- Joins two 20 mm square aluminium members at an inside right angle, in the frame of a small engraving machine.
- Each member has a slot along the middle of its face: mouth 6.2 mm, lips 1.8 mm thick. M5 hammer nuts can sit anywhere along it.
- The M5 cap screws have 8.5 mm heads, 5 mm high, and are driven square to each member.
- 80,000 a year, so the cost of each piece counts.
- It should line itself up with the slots while the screws are still loose.
- Worst load: a stalled slide pushes with 135 N. Assume that one bracket takes all of it, at the screw, pulling its leg away from the member.
- At two corners a diagonal brace passes overhead, from 68 mm along one member to 68 mm along the other.
- At two other corners the next member crosses 28.5 mm from the corner. On each upright, two brackets face each other between corners 57 mm apart.

With 80,000 a year, I want a casting that needs no machining and a die without slides. So it is A380, die-cast along the line that bisects the corner. Both screw slots are cored in that same direction, at 45 degrees to the legs. They leave a straight way about 6 mm long and 5.5 mm wide, enough for an M5 screw.

The legs are 28 mm long, 3 mm thick and 19.6 mm wide, just inside the members' 20 mm. With the screw 18 mm from the corner, 135 N acts 15 mm from the leg's root. A plain leg would see about 70 MPa there. Two side gussets, about 2 mm thick, stiffen it, and the screw heads fit between them.

A lug on each leg, 1.4 mm deep and under 6 mm wide, drops into the slot and lines the bracket up. The sides lean by 1.5 degrees below the parting line, which runs through the legs' tips, and by 3 above it. The cores lean by 3. All this is for release.

CAD program (build123d, mm):

```python
"""Corner bracket."""

import math
from build123d import *

SLOT_W = 6.2
BRACKET_LEG, BRACKET_W, BRACKET_T, BRACKET_HOLE = 28, 19.6, 3, 18
BRACKET_EAR, BRACKET_SLOPE, BRACKET_WEB = 6, 29.5, 2
DRAFT = 0.5
CAST_DRAFT = 1.5
CAST_CORE_DRAFT = 3
X = Vector(1, 0, 0)
Z = Vector(0, 0, 1)


def lean(depth, angle=DRAFT):
    return depth * math.tan(math.radians(angle))


def outline(points, plane=Plane.XY, radius=0):
    """A closed polygon on a plane, with rounded corners if a radius is given."""
    with BuildSketch() as sketch:
        with BuildLine():
            Polyline(*points, close=True)
        make_face()
        if radius:
            fillet(sketch.vertices(), radius)
    face = sketch.face()
    return plane * (face if face.normal_at().Z > 0 else -face)


def mirrored(half):
    """The points of a right half, followed by their mirror image."""
    return [*half, *((-x, y) for x, y in reversed(half) if x)]


def on_legs(points):
    """Points given along the bracket's two legs, in its own X and Z: Z bisects the corner."""
    return [((u - v) / math.sqrt(2), (u + v) / math.sqrt(2)) for u, v in points]


BRACKET_PARTING = BRACKET_LEG / math.sqrt(2)


def bracket_openings():
    """The two screw slots, cored along the bisector."""
    middle = (BRACKET_HOLE - BRACKET_T / 2) / math.sqrt(2)
    with BuildPart(mode=Mode.PRIVATE) as pins:
        with BuildSketch(Plane(origin=(0, 0, BRACKET_PARTING), x_dir=X, z_dir=-Z)):
            with GridLocations(2 * middle, 0, 2, 1):
                RectangleRounded(7.1, 6.4, 2.6)
        extrude(amount=13, taper=CAST_CORE_DRAFT)
    return pins.solids()


leg, ear, t = BRACKET_LEG, BRACKET_EAR, BRACKET_T
side = mirrored(on_legs([(1, 0), (leg, 0), (leg, ear), (BRACKET_SLOPE - ear, ear)]))
inner = BRACKET_W / 2 - BRACKET_WEB
with BuildPart() as part:
    extrude(outline(side, Plane.XZ), amount=BRACKET_W / 2, both=True)
    drafted = mirrored([(BRACKET_W / 2 - lean(BRACKET_PARTING, CAST_DRAFT), 0), (BRACKET_W / 2, BRACKET_PARTING), (BRACKET_W / 2 - lean(ear, CAST_CORE_DRAFT), BRACKET_PARTING + ear)])
    extrude(outline(drafted, Plane.YZ), amount=leg, both=True, mode=Mode.INTERSECT)
    with BuildPart(mode=Mode.SUBTRACT) as pocket:  # between the two gussets
        with BuildSketch(Plane.XZ) as vee:
            Polygon(*on_legs([(t, t), (2 * leg, t), (t, 2 * leg)]), align=None)
            fillet(vee.vertices().sort_by(Axis.Y)[0], 1.5)
        extrude(amount=BRACKET_W, both=True)
        extrude(outline(mirrored([(inner - lean(BRACKET_PARTING, CAST_CORE_DRAFT), 0), (inner + lean(ear, CAST_CORE_DRAFT), BRACKET_PARTING + ear)]), Plane.YZ), amount=leg, both=True, mode=Mode.INTERSECT)
        fillet([e for e in pocket.edges() if abs(e.center().Y) > 1 and e.center().Z < BRACKET_PARTING], 0.7)
    with BuildPart():  # a lug on each leg locates it in the slot
        extrude(outline(on_legs([(4, 0), (5.4, -1.4), (7.8, -1.4), (9.4, 0), (9.4, 1), (4, 1)]), Plane.XZ), amount=SLOT_W, both=True)
        mirror(about=Plane.YZ)
        extrude(outline(mirrored([(2.5, 0), (2.5 + lean(8, CAST_CORE_DRAFT), 8)]), Plane.YZ), amount=leg, both=True, mode=Mode.INTERSECT)
    for opening in bracket_openings():
        add(opening, mode=Mode.SUBTRACT)

result = part.part
```
